A robot's electronics box has a removable lid of 0.8 mm sheet. Its plan is T-shaped, and this rim piece stiffens the lid along one side of the stem. One a year.

Along the side, x runs from the inward corner of the T (x 0) to the stem's outer corner (x 167).

- At both corners it meets a like rim piece at a right angle, and the gap between them should look even.
- The box's corner posts end 20 mm below the lid's top, and the rim fills that height.
- The lid lies under the rim and is joined to it by 3.2 mm rivets at x 16 and 141, 11 mm in from the side.
- An M3 screw goes in level from outside at x 83.5, 11 mm below the top, into the box's wall.
- It is handled whenever the lid comes off.

A rim with one flat leg on the lid and one leg down the wall is an angle, so I saw it from stock 20 × 20 × 1.5 mm in 6063. The 20 mm leg fills the height above the corner posts.

Both ends are mitred at 45 degrees and set back 0.2 mm along the side, which leaves an even joint just under 0.3 mm wide. The two cuts are parallel, because one corner turns inward and the other outward. At the outer corner the flat leg gets shorter toward the inside, and at the inward corner it runs on past x 0, to −19.8 mm as sawn and −19.4 mm once its point is blunted. The blank must therefore be about 187 mm long for a 167 mm side.

The flat leg has two 3.3 mm rivet holes. The upright leg has one 3.4 mm clearance hole for the M3 screw, midway along the side.

Plain saw cuts would leave sharp edges and a 45-degree point at each end, which can cut a hand. I therefore blunt the corners of both ends by 0.5 mm, over each leg's full height; 0.2 mm would leave a point only 0.15 mm wide. The edges round the top face and round the upright leg's lower end are broken by 0.2 mm. Between like rims this opens the joint to about 0.7 mm at the top face, evenly along the mitre except at its blunted ends. Down the outside of each corner the joint's mouth is about 1 mm wide, evenly over the upright legs' height.

The holes, and the flat leg's edges that lie on the lid, are only deburred, because no hand reaches into them. All this is done after sawing and drilling, and before the rim is riveted to the lid.

The part in build123d (millimetres):

```python
"""Left nose lid angle."""

import math
from functools import cache
from build123d import *

CLEAR = {3: 3.4, 4: 4.5, 5: 5.5, 6: 6.6, 8: 9.0, 10: 11.0}
PROFILE = 45
FRAME_Z = 220
FRAME_TOP = FRAME_Z + PROFILE / 2
BOX_X = 270
BOX_REAR = 221
SHOULDER_Y = 47
BOX_NOSE_X = 163
BOX_FRONT = -120
PLAN = [(-BOX_NOSE_X, BOX_FRONT), (BOX_NOSE_X, BOX_FRONT), (BOX_NOSE_X, SHOULDER_Y), (BOX_X, SHOULDER_Y),
        (BOX_X, BOX_REAR), (-BOX_X, BOX_REAR), (-BOX_X, SHOULDER_Y), (-BOX_NOSE_X, SHOULDER_Y)]
FRONT, LEFT_NOSE, LEFT_SHOULDER, LEFT_SIDE, REAR, RIGHT_SIDE, RIGHT_SHOULDER, RIGHT_NOSE = range(8)
INNER_CORNERS = (LEFT_SHOULDER, RIGHT_NOSE)
ANGLE = 20
ANGLE_T = 1.5
MITRE_GAP = 0.2
EDGE_BREAK = 0.2
POINT_BREAK = 0.5  # at the corners of the sawn ends
RIVET_HOLE = 3.3
RIVET_AT = 11
UP, DOWN = (0, 0, 1), (0, 0, -1)
UNDER = (Align.CENTER, Align.CENTER, Align.MAX)


def at(origin, z=UP, x=None):
    """A place, by its origin and the ways of its z and x."""
    return Plane(origin=origin, z_dir=z, x_dir=x).location


def drill(points, normal, d, depth):
    """Holes into the face that looks along normal."""
    with Locations(*[at(p, normal) for p in points]):
        Cylinder(d / 2, depth, align=UNDER, mode=Mode.SUBTRACT)


def side_of(k):
    """A side of the box: its length, and its place with x along it, y up from the frame and z outward."""
    start, way = Vector(*PLAN[k], FRAME_TOP), Vector(PLAN[(k + 1) % 8]) - Vector(PLAN[k])
    return way.length, at(start, way.cross(Vector(UP)), way)


def ends_of(k, outer, inner):
    """Two places along a side: so far from an outer corner, or from an inner one."""
    return (inner if k in INNER_CORNERS else outer), side_of(k)[0] - (inner if k + 1 in INNER_CORNERS else outer)


def spread(first, last, most=170):
    count = math.ceil((last - first) / most)
    return [first + (last - first) * i / count for i in range(count + 1)]


def lid_rivets(k):
    return spread(*ends_of(k, ANGLE + 6, ANGLE - 4))


def lid_screws(k):
    length = side_of(k)[0]
    return [length / 4, 3 * length / 4] if k == REAR else [length / 2] if k % 2 else []


def mitres(k):
    """How the two ends of a lid angle move along x, for each mm inward."""
    return (-1 if k + 1 in INNER_CORNERS else 1), (1 if k in INNER_CORNERS else -1)


def lid_angle(k):
    """Mitred rim of the lid: x runs against its side, y inward and z down. The edges that a hand meets are broken; the others are only deburred."""
    length, (start, end) = side_of(k)[0], mitres(k)
    with BuildPart() as part:
        for width, height in ((ANGLE, ANGLE_T), (ANGLE_T, ANGLE)):  # the flat leg, then the upright one
            with BuildSketch() as plan:
                Polygon((MITRE_GAP, 0), (length - MITRE_GAP, 0), (length - MITRE_GAP + end * width, width), (MITRE_GAP + start * width, width), align=None)
                chamfer(plan.vertices(), POINT_BREAK)
            extrude(amount=height)
        for level in (0, -1):  # round the top face, and round the upright leg's lower end
            chamfer(part.edges().group_by(Axis.Z)[level], EDGE_BREAK)
        drill([(length - x, RIVET_AT, 0) for x in lid_rivets(k)], DOWN, RIVET_HOLE, ANGLE_T)
        for x in lid_screws(k):
            drill([(length - x, 0, RIVET_AT)], (0, -1, 0), CLEAR[3], ANGLE_T)
    return part.part


@cache
def make_left_nose_lid_angle():
    return lid_angle(LEFT_NOSE)


result = make_left_nose_lid_angle()
```
